In a lab shaker, this part turns the motor's rotation into a 3 mm circle of the platform. Datum: z = 0 at the lower face of the platform's middle bearing, x = y = 0 on the motor's axis.

- Motor shaft: 6 mm, tip at z = −4, with a flat 2.5 mm from the axis on the +y side. The motor's spigot ends at z = −20.
- The shaft passes through a 22 mm hole in a fixed plate, whose top is at z = −12.
- Counterweight: 18 mm eye, from z = −11 to −1. Its M4 set screw, on the +y side at z = −6, must reach the flat.
- Bearing: 8 mm bore, 22 mm outside, 7 mm wide, centred at y = 1.5. It must be free to slide along its axis. If it slips down in its warm seat, its outer ring must not touch anything that turns.
- Load: 60 N sideways at 1,500 rpm.
- Quantity: 2,000 a year.

The throw is half the 3 mm circle, so the pin stands 1.5 mm off the hub's axis. Everything is round, which makes it a turned part in free-cutting steel: hub and bore in one chucking, then the pin in jaws bored off centre by the throw.

The hub is 17.97 mm across for the 18 mm eye and clears the fixed plate's hole by 2 mm. It is 18 mm long and ends 1 mm above the motor's spigot. The bore stops on the shaft's tip, 15 mm in. A 4.1 mm cross hole lets the M4 set screw through to the flat, so one screw holds hub and weight at the right height and angle.

The pin is 7.99 mm, so the bearing can slide on it. An 11 mm shoulder lies 0.7 mm below the bearing. It catches the inner ring before the outer one can drop the 1 mm to the hub and weight.

Bending is slight: 60 N × 4.2 mm / 50 mm³ = 5 MPa at the pin's root.

The model, in build123d:

```python
"""Eccentric. It stands on the end of the motor's shaft; its pin floats in the carrier's middle bearing. If that slips in its warm seat, the shoulder catches its inner ring."""

from math import radians, tan
from build123d import *

CUT = Mode.SUBTRACT
WALL = 3
BASE_Z = 6
POST_H = 38
THROW = 1.5
SHOULDER_D = 11
JOURNAL = 7.99
BED_T = 10
SHAFT_D = 6
WEB_H = 12
JOURNAL_L = 6.8
LEAD_IN = 0.8
HUB_D, HUB_L, HUB_BORE, KEY_DRILL, PIN_FLOAT = 17.97, 18, 15, 4.1, 0.7
WEIGHT_T = 10
CHASSIS_Z = BASE_Z + WALL
BED_Z = CHASSIS_Z + POST_H
CRANK_Z = BED_Z + BED_T
CARRIER_Z = CRANK_Z + WEB_H
WEIGHT_Z = CARRIER_Z - 1 - WEIGHT_T
SET_SCREW_Z = WEIGHT_Z + WEIGHT_T / 2


def pegs(places, d, z0, z1, draft=0, mode=Mode.ADD, on=Location(), d1=None):
    """Round pegs from z0 to z1, which narrow by the draft, or to d1."""
    d1 = d - 2 * abs(z1 - z0) * tan(radians(draft)) if d1 is None else d1
    axis = Plane((0, 0, z0), z_dir=(0, 0, z1 - z0))
    peg = Solid.make_cylinder(d / 2, abs(z1 - z0), axis) if d1 == d else Solid.make_cone(d / 2, d1 / 2, abs(z1 - z0), axis)
    add([on * Pos(*p) * peg for p in places], mode=mode)


def holes(places, d, z0, z1, draft=0, on=Location(), d1=None):
    pegs(places, d, z0, z1, draft, CUT, on, d1)


def rim(part, end):
    """The outer edges of the top (-1) or bottom (0) face."""
    return part.faces().sort_by(Axis.Z)[end].outer_wire().edges()


def journal(at, z, way, shoulder=SHOULDER_D):
    """A shoulder for the inner ring, and the seat of a 608 bearing."""
    pegs([at], shoulder, z - way, z)
    pegs([at], JOURNAL, z, z + way * (JOURNAL_L - LEAD_IN))
    pegs([at], JOURNAL, z + way * (JOURNAL_L - LEAD_IN), z + way * JOURNAL_L, 45)


foot = -HUB_L - 1
with BuildPart() as hub:
    pegs([(0, 0)], HUB_D, foot, -1)
    chamfer(rim(hub, 0), LEAD_IN)
    journal((0, THROW), 0, 1, JOURNAL)
    pegs([(0, THROW)], SHOULDER_D, -1, -PIN_FLOAT)
    holes([(0, 0)], SHAFT_D - 0.2, foot, foot + HUB_BORE)
    holes([(0, 0)], SHAFT_D, foot, foot + HUB_BORE - 0.6)
    holes([(0, 0)], KEY_DRILL, 0, HUB_D, on=Location((0, 0, SET_SCREW_Z - CARRIER_Z), (-90, 0, 0)))

result = hub.part
```
